A servo motor with an FF115 flange has to be joined to the narrow coupling housing of a belt axis, its face 36 mm from the housing's. From the housing's face and the common axis, the housing brings a 54.95 mm spigot, 2 mm long, and four M5 x 50 screws on a 46 mm square, which first cross this part and then 32 mm of housing and thread. The motor brings a 95 mm pilot, 3 mm long, and four M8 screws on a 115 mm circle. Between them turns a 40 mm coupling hub, whose clamp screw must be reached with a 4 mm key from one side, 8.5 mm up and 15 mm off the axis. The motor weighs about 4 kg and reacts with up to 33.1 N m; 300 a year.

Motor and pulley shafts must share one axis, so the two centring seats matter most. I mill the plate from 6061-T6 and cut both in one set-up: 55 mm for the housing and 95 mm for the motor, each 0.5 mm deeper than its spigot. A 46 mm bore between them clears the coupling by 3 mm, and the head of its clamp screw by over 1.5 mm.

The outside is a 98 mm square, which leaves about 8 mm from each M8 hole's centre to the edge. The M8 threads are 16 mm deep, twice their diameter, as suits aluminium.

The M5 heads sink into counterbores with 18 mm of metal left beneath, so 50 mm screws reach their threads. The motor then covers them, so the plate goes on first. At 33.1 N m each M5 screw sees about 255 N sideways.

A 6 mm hole in one side admits the key.

The part in CadQuery (millimetres):

```python
"""Motor plate."""

import math
import cadquery as cq

LEAD_IN = 0.5
WIDTH = 60
HALF = WIDTH / 2
BEARING_D = 55
PULLEY_END = 25.5
FLANGE_HOLES = 46
MOTOR_JAWS_GAP = 16  # backlash-free jaw coupling, size 19
EXPANDER_L = 8.5
MOTOR_HUB_L = 25
MOTOR_HUB_SCREW_Y = 15
HOUSING_L = 24
HOUSING_BORE = 46
SPIGOT_L = 2
PLATE_W, PLATE_T, PLATE_CORNER, KEY_HOLE_D = 98, 36, 4, 6
PLATE_SCREW_GRIP = 18
PILOT_D, PILOT_L, BOLT_CIRCLE = 95, 3, 115
PITCH = {8: 1.25}
CLEARANCE = {5: 5.5}
DRILL_POINT = 0.3


def square(pitch):
    return [(a * pitch / 2, b * pitch / 2) for a, b in ((-1, -1), (1, -1), (1, 1), (-1, 1))]


def turn(profile):
    """Revolves (radius, z) points about Z."""
    return cq.Workplane("XZ").polyline(profile).close().revolve(360, (0, 0, 0), (0, 1, 0))


def tapped_hole(d, depth):
    """Tapped hole down from the origin, with the drill ahead of the tap."""
    core = d - PITCH[d]
    pilot = depth + 3 * PITCH[d]
    return turn([(0, 0), (d / 2, 0), (d / 2, -depth), (core / 2, -depth), (core / 2, -pilot), (0, -pilot - DRILL_POINT * core)])


MOTOR_BOLTS = square(BOLT_CIRCLE / math.sqrt(2))
PILOT_DEPTH, SPIGOT_DEPTH = PILOT_L + 0.5, SPIGOT_L + 0.5
KEY_HOLE_Z = PULLEY_END + EXPANDER_L + MOTOR_JAWS_GAP + MOTOR_HUB_L / 2 - HALF - HOUSING_L

plate = (
    cq.Workplane("XY")
    .box(PLATE_W, PLATE_W, PLATE_T, centered=(True, True, False))
    .edges("|Z")
    .chamfer(PLATE_CORNER)
)

low, high, floor = BEARING_D / 2, PILOT_D / 2, PLATE_T - PILOT_DEPTH
plate = plate.cut(turn([
    (0, 0), (low + LEAD_IN, 0), (low, LEAD_IN), (low, SPIGOT_DEPTH),
    (HOUSING_BORE / 2, SPIGOT_DEPTH), (HOUSING_BORE / 2, floor), (high, floor),
    (high, PLATE_T - LEAD_IN), (high + LEAD_IN, PLATE_T), (0, PLATE_T),
]))

# housing screws
screws = cq.Workplane("XY").pushPoints(square(FLANGE_HOLES)).circle(CLEARANCE[5] / 2).extrude(floor)
seats = (
    cq.Workplane("XY", origin=(0, 0, PLATE_SCREW_GRIP))
    .pushPoints(square(FLANGE_HOLES))
    .circle(10 / 2)
    .extrude(floor - PLATE_SCREW_GRIP)
)
plate = plate.cut(screws).cut(seats)

# motor threads
thread = tapped_hole(8, 16)
for x, y in MOTOR_BOLTS:
    plate = plate.cut(thread.translate((x, y, PLATE_T)))

# key hole
key_hole = (
    cq.Workplane("YZ", origin=(-PLATE_W / 2, MOTOR_HUB_SCREW_Y, KEY_HOLE_Z))
    .circle(KEY_HOLE_D / 2)
    .extrude(PLATE_W / 2 - 12)
)
plate = plate.cut(key_hole)

result = plate
```
